We want the conductor of an asynchronous rotor: bars through the lamination stack, joined at both ends. 2,500 a year.

Datum: the stack's rear end, on the axis. The stack is 100 mm long and 69.3 mm across. It has 28 closed slots of 30 mm², lying between radii 23.5 and 34.2 mm and twisting by 10° from end to end. A shaft collar of 42 mm stands against the front end. The whole rotor must pass a 70 mm bore, and there is 20 mm of free length at each end.

The motor has four poles, so each joining ring carries 2.25 times the current of a bar. It runs at 4,100 rpm. For balancing, steel washers, 4.6 × 9 × 1 mm, must be fixed at either end, at several places round the circle. Low slip is welcome; sound bars matter more.

Closed, twisted slots cannot take ready-made bars, so the metal is cast through the stack, and bars and rings become one piece without joints. The metal is 99.7% aluminium, which is usual for cast rotors and soft enough to peen. A380 fills long, thin bars well, but it conducts only about 0.4 times as well as pure aluminium, so slip and rotor heat would be about 2.5 times as high. What rules it out is the studs: peening spreads their ends by over 40%, and A380 breaks at about 3%, so the heads would crack and could shed a washer at 4,100 rpm. Pure aluminium shrinks more as it sets, so bars from the first castings must be cut open and checked for voids.

Each ring is 69 mm outside, 46 mm inside and 7 mm thick. It stays inside the rotor's rim and clears the shaft's collar by 2 mm all round. Its section is about 76 mm², 2.5 times a bar's, which covers the 2.25 times higher current.

Seven studs stand on each ring, on a 57 mm circle, 4.5 mm thick and 5 mm high. A washer goes over a stud, whose end is then peened to a head of 6.5 mm. One stud at each end is shown peened. Rings and studs are drafted so that they leave the die.

The model, in FreeCAD:

```python
"""Cage. Bars and rings, cast in 99.7% aluminium through the skewed stack. Origin: the stack's rear end."""

import math
import FreeCAD as App
import Part
from FreeCAD import Vector

CORE_DRAFT = 2.5
SHEET_T, SHEETS = 0.5, 200
STACK_L = SHEET_T * SHEETS
SLOTS = 36
BARS, BAR_OUTER, BAR_INNER, SKEW = 28, (32.3, 1.9), (24.5, 1), 360 / SLOTS  # centre and radius of a bar's two ends
END_RING_D, END_RING_BORE, END_RING_T = 69, 46, 7
STUDS, STUD_D, STUD_H, STUD_PCD = 7, 4.5, 5, 57  # take balancing washers
WEIGHT_T = 1
PEENED_D = 6.5
PEENED_H = 1.5


def slope(degrees):
    return math.tan(math.radians(degrees))


def polar(radius, degrees):
    return radius * math.cos(math.radians(degrees)), radius * math.sin(math.radians(degrees))


def bar_sketch():
    """The section of the cage bar on +X."""
    (far, big), (near, small) = BAR_OUTER, BAR_INNER
    u, v = polar(1, 90 + math.degrees(math.asin((big - small) / (far - near))))
    near_top = Vector(near + small * u, small * v, 0)
    far_top = Vector(far + big * u, big * v, 0)
    far_bottom = Vector(far + big * u, -big * v, 0)
    near_bottom = Vector(near + small * u, -small * v, 0)
    return Part.Wire([
        Part.LineSegment(near_top, far_top).toShape(),
        Part.Arc(far_top, Vector(far + big, 0, 0), far_bottom).toShape(),
        Part.LineSegment(far_bottom, near_bottom).toShape(),
        Part.Arc(near_bottom, Vector(near - small, 0, 0), near_top).toShape(),
    ])


def skewed(wire):
    spine = Part.Wire([Part.makeLine(Vector(0, 0, 0), Vector(0, 0, STACK_L))])
    guide = Part.Wire(Part.makeHelix(STACK_L * 360 / SKEW, STACK_L, 1).Edges)
    sweep = Part.BRepOffsetAPI.MakePipeShell(spine)
    sweep.setAuxiliarySpine(guide, False, 0)
    sweep.add(wire, False, False)
    sweep.build()
    sweep.makeSolid()
    return sweep.shape()


def end_ring(peened=False):
    """A short-circuit ring with its studs, standing on z = 0. The first stud may be peened over a washer."""
    lean = END_RING_T * slope(2 * CORE_DRAFT)
    ring = Part.makeCone(END_RING_D / 2, END_RING_D / 2 - lean, END_RING_T)
    ring = ring.cut(Part.makeCone(END_RING_BORE / 2, END_RING_BORE / 2 + lean, END_RING_T))
    ring = ring.makeFillet(1, [e for e in ring.Edges if e.CenterOfMass.z > END_RING_T - 0.01])
    studs = []
    for i in range(STUDS):
        x, y = polar(STUD_PCD / 2, i * 360 / STUDS)
        studs.append(Part.makeCone(STUD_D / 2, STUD_D / 2 - STUD_H * slope(2 * CORE_DRAFT), STUD_H, Vector(x, y, END_RING_T)))
    if peened:
        seat = Vector(STUD_PCD / 2, 0, END_RING_T + WEIGHT_T)
        studs[0] = studs[0].cut(Part.makeCylinder(PEENED_D / 2, STUD_H, seat))
        studs[0] = studs[0].fuse(Part.makeCylinder(PEENED_D / 2, PEENED_H, seat))
    return ring.multiFuse(studs)


peened = True

ring = end_ring(peened)
rear = ring.rotated(Vector(0, 0, 0), Vector(1, 0, 0), 180)
front = ring.translated(Vector(0, 0, STACK_L))
bar = skewed(bar_sketch())
bars = [bar.rotated(Vector(0, 0, 0), Vector(0, 0, 1), i * 360 / BARS) for i in range(BARS)]
cage = rear.multiFuse([front] + bars)

result = cage
Part.show(result)
```
